- Cross member low in a gantry router's bed. It joins the two lengthwise stretchers at mid-length, so that they and the posts on them cannot sway sideways.
- Datum: the bed's centre plane, its rear end and the floor.
- Stretchers: steel tubes 100 × 100 × 4 mm, with inner faces 780 mm to either side and centres 155 mm up.
- On each stretcher stands a post, a tube 100 mm across the bed and 120 mm along it, centred 1,575 mm from the rear. It holds up the side beam that carries the gantry's rail.
- Load: 300 N of cutting force sideways at the rail, 645 mm up.
- A 58 mm suction hose crosses above, 325 mm left of centre, with its underside 205 mm up.
- The bed is heated after assembly to relieve stress.
- Fine dust; 150 a year.

Swaying posts would bend this member, so it is a closed tube and not a flat strip. It is 120 × 100 × 4 mm S235, sawn square to 1,560 mm, welded between the stretchers and painted with the bed.

- **100 mm high:** its top and bottom walls meet the stretchers level with theirs. The force goes into the stretchers' edges and not into the middle of a 4 mm wall. The top stays at 205 mm, where the hose crosses.
- **120 mm wide:** it is as wide as the posts and centred under them, so the side walls line up.
- **4 mm wall:** if one side took the whole 300 N, the moment would be 300 × (645 − 155) = 147 N m. With a modulus of 53,200 mm³ that is 2.8 MPa, so the tube serves stiffness and not strength.
- **6 mm hole under the middle:** the stretchers close both ends, and the air inside must escape when the bed is heated.

The model, in build123d:

```python
"""Low tie, about its own middle, which lies on the bed's centre plane, 1,575 mm from the rear and 155 mm above the floor.

x runs across the bed, y along it toward the front, z up."""

from build123d import *

RIGHT = (1, 0, 0)
FRONT = (0, 1, 0)
UP = (0, 0, 1)
DOWN = (0, 0, -1)
CUT = Mode.SUBTRACT


def pair(reach, about=0):
    return (about - reach, about + reach)


BED_HALF = 880
STRETCHER_TUBE = (100, 100, 4)
STRETCHER_X = BED_HALF - STRETCHER_TUBE[0] / 2
LOW_TIE_TUBE = (120, 100, 4)
VENT = 6


def frame(at, z=UP, x=None):
    """A place whose z axis points along z."""
    x = x or (RIGHT if abs(Vector(z).X) < 0.99 else FRONT)
    return Location(Plane(origin=at, x_dir=x, z_dir=z))


def rods(points, way, d, length, mode=Mode.ADD):
    with Locations(*[frame(p, way) for p in points]):
        Cylinder(d / 2, length, align=(Align.CENTER, Align.CENTER, Align.MIN), mode=mode)


def holes(points, way, d, depth, sink=None):
    """Holes that enter at the points; sink is a counterbore's diameter and depth."""
    rods(points, way, d, depth, CUT)
    if sink:
        rods(points, way, *sink, CUT)


def taps(places, d, depth, origin=(0, 0, 0)):
    """A hole under each of these places; origin is where the piece's own origin lies among them."""
    for place in places:
        holes([place.position - Vector(origin)], place.position - (place * Pos(*UP)).position, d, depth)


def outline(points):
    """A face through (u, v) or (u, v, corner radius)."""
    with BuildSketch(mode=Mode.PRIVATE) as sketch:
        Polygon(*[p[:2] for p in points], align=None)
        for u, v, radius in (p for p in points if len(p) == 3):
            fillet(sketch.vertices().sort_by_distance((u, v, 0))[0], radius)
    return sketch.sketch


def rounded(u, v, radius):
    return [(u[0], v[0], radius), (u[1], v[0], radius), (u[1], v[1], radius), (u[0], v[1], radius)]


def prism(axis, ends, shape, mode=Mode.ADD):
    """Extrudes an outline along an axis; its coordinates are (y, z), (x, z) or (x, y)."""
    plane = {"x": Plane.YZ.offset(min(ends)), "y": Plane.XZ.offset(-max(ends)), "z": Plane.XY.offset(min(ends))}[axis]
    extrude(plane * (outline(shape) if isinstance(shape, list) else shape), abs(ends[1] - ends[0]), dir=plane.z_dir, mode=mode)


def tube(axis, section, length):
    """Rectangular hollow section about the origin."""
    w, h, wall = section
    prism(axis, pair(length / 2), rounded(pair(w / 2), pair(h / 2), 1.6 * wall))
    prism(axis, pair(length / 2), rounded(pair(w / 2 - wall), pair(h / 2 - wall), 0.6 * wall), CUT)


axis = "x"
section = LOW_TIE_TUBE
length = 2 * STRETCHER_X - STRETCHER_TUBE[0]
ties = ()
origin = (0, 0, 0)

with BuildPart() as part:
    tube(axis, section, length)
    holes([(0, 0, 0)], FRONT if axis == "z" else DOWN, VENT, section[1] / 2)
    taps(ties, 4, section[2], origin)

result = part.part
```
